The 10 L tank of a spray drone drains through this fitting, which is fixed for good to a flat about 56 mm across under the tank, round a 25 mm hole in its 3 mm HDPE wall. Its lower end, no more than 20 mm below that flat, takes a G1 cover or hose tail with a flat washer 30 x 19 x 3 mm, and holds a rubber-rimmed strainer (24 mm across, 3 mm thick, with a cone 17.8 mm wide at its base) that must stay in when the cover comes off. The pump draws 3 L/min of fertiliser or pesticide, the tank must empty fully, and 400 fittings a year are needed.

A joint to polyethylene that never leaks is best a weld, so the fitting is HDPE too, turned from bar, then spin-welded. The welder's driver screws onto the G1 thread.

On the 56 mm flange a bead 4 mm wide melts down by 1.2 mm, until the rim lands. Grooves 3 mm wide on both sides of it catch the flash. The pilot enters the hole by 1.8 mm before welding and by 3 mm after, flush with the wall's inside, so no puddle stays behind.

The sealing face lies 18 mm below the flat before welding. A seat in it, 23.5 mm across and 3 mm deep, grips the strainer's rim by 0.5 mm; the washer then backs it. The 20 mm bore clears the cone, and 3 L/min moves through the plain bore at 0.16 m/s.

The thread is 33.05 mm over its crests. Both ends are chamfered past the root, and a 2.15 mm relief separates it from the flange.

The model, in FreeCAD:

```python
"""Outlet. Z runs up from the face that seals, in which the strainer has its seat. The welder's driver screws onto its thread."""

from math import radians, tan

import FreeCAD as App
import Part
from FreeCAD import Vector

LEAD = 0.5  # lead-in chamfers
HELIX_DEPTH = 1.8  # of the section that sweeps a coarse thread
TANK_WALL = 3
MELT, BEAD_W, TRAP_W, TRAP_DEPTH = 1.2, 4, 3, 1.5  # the flash fills half of the traps
PILOT_L = TANK_WALL - MELT
PILOT_PLAY, UNDERCUT = 0.2, 0.1  # of a fitting's pilot in its hole, and of its relief below the thread's root
SUMP_Z = 167  # the flat under the tank; this, OUTLET_Z and OUTLET_THREAD_Z are heights in the drone, and only their differences count here
OUTLET_D, OUTLET_ROOT, OUTLET_Z, OUTLET_BORE = 33.05, 30.1, 149, 20  # a G1 B pipe thread, for the cover or the buyer's hose tail
OUTLET_PITCH, OUTLET_ANGLE, OUTLET_TIP, OUTLET_TURNS, OUTLET_THREAD_Z = 2.309, 55, 0.4, 3, 152.5
OUTLET_FLANGE_D, OUTLET_FLANGE_T, OUTLET_FLANGE_EDGE = 56, 5, 2  # the flange covers the flat under the tank
OUTLET_RELIEF, OUTLET_HOLE = 2.15, 25
OUTLET_CHAMFER = (OUTLET_D - OUTLET_ROOT) / 2 + UNDERCUT  # blunts both ends of the thread
FILTER_T = 3
FILTER_SEAT = 23.5
OUTLET_L = SUMP_Z - OUTLET_Z
OUTLET_GROOVE_Z = OUTLET_THREAD_Z - OUTLET_Z - 1.5 * OUTLET_PITCH  # the first turn of its groove


def outline(points):
    """A closed wire through (radius, height) points on the XZ plane."""
    return Part.makePolygon([Vector(x, 0, z) for x, z in points + points[:1]])


def turned(points):
    """The solid that a profile of (radius, length) points sweeps about Z."""
    return Part.Face(outline(points)).revolve(Vector(0, 0, 0), Vector(0, 0, 1), 360)


def helix(diameter, way, tip, angle, pitch, depth=HELIX_DEPTH):
    """One turn of a right-hand trapezoid about Z, with its tip on that diameter; it widens outward if way is 1, or inward."""
    r, base = diameter / 2, tip + 2 * depth * tan(radians(angle / 2))
    section = outline([(r, -tip / 2), (r + way * depth, -base / 2), (r + way * depth, base / 2), (r, tip / 2)])
    path = Part.Wire(Part.makeHelix(pitch, pitch, r))
    return path.makePipeShell([section], True, True)  # solid, Frenet


def flash_traps(hole):
    """The radii of the two grooves beside the weld bead of a fitting for that hole."""
    pilot = (hole - PILOT_PLAY) / 2
    return [(r, r + TRAP_W) for r in (pilot, pilot + TRAP_W + BEAD_W)]


def weld_face(hole, flange):
    """(radius, distance below the flat under the tank) from the pilot's end outward: pilot, trap, bead, trap and rim."""
    (pilot, bead_in), (bead_out, rim), floor = *flash_traps(hole), MELT + TRAP_DEPTH
    return [(pilot - LEAD, -PILOT_L), (pilot, LEAD - PILOT_L), (pilot, floor), (bead_in, floor), (bead_in, 0), (bead_out, 0), (bead_out, floor),
            (rim, floor), (rim, MELT), (flange / 2, MELT)]


r, relief, bore, flange, seat = OUTLET_D / 2, OUTLET_ROOT / 2 - UNDERCUT, OUTLET_BORE / 2, OUTLET_FLANGE_D / 2, FILTER_SEAT / 2
under = OUTLET_L - OUTLET_FLANGE_T
end = under - OUTLET_RELIEF
outlet = turned([(bore, FILTER_T), (seat, FILTER_T), (seat, LEAD), (seat + LEAD, 0), (relief, 0), (r, OUTLET_CHAMFER), (r, end - OUTLET_CHAMFER),
                 (relief, end), (relief, under), (flange - OUTLET_FLANGE_EDGE, under), (flange, under + OUTLET_FLANGE_EDGE),
                 *[(u, OUTLET_L - v) for u, v in weld_face(OUTLET_HOLE, OUTLET_FLANGE_D)[::-1]], (bore, OUTLET_L + PILOT_L)])
turn = helix(OUTLET_ROOT, 1, OUTLET_TIP, OUTLET_ANGLE, OUTLET_PITCH)
for k in range(-1, OUTLET_TURNS + 2):
    outlet = outlet.cut(turn.translated(Vector(0, 0, OUTLET_GROOVE_Z + k * OUTLET_PITCH)))

result = outlet
Part.show(result)
```
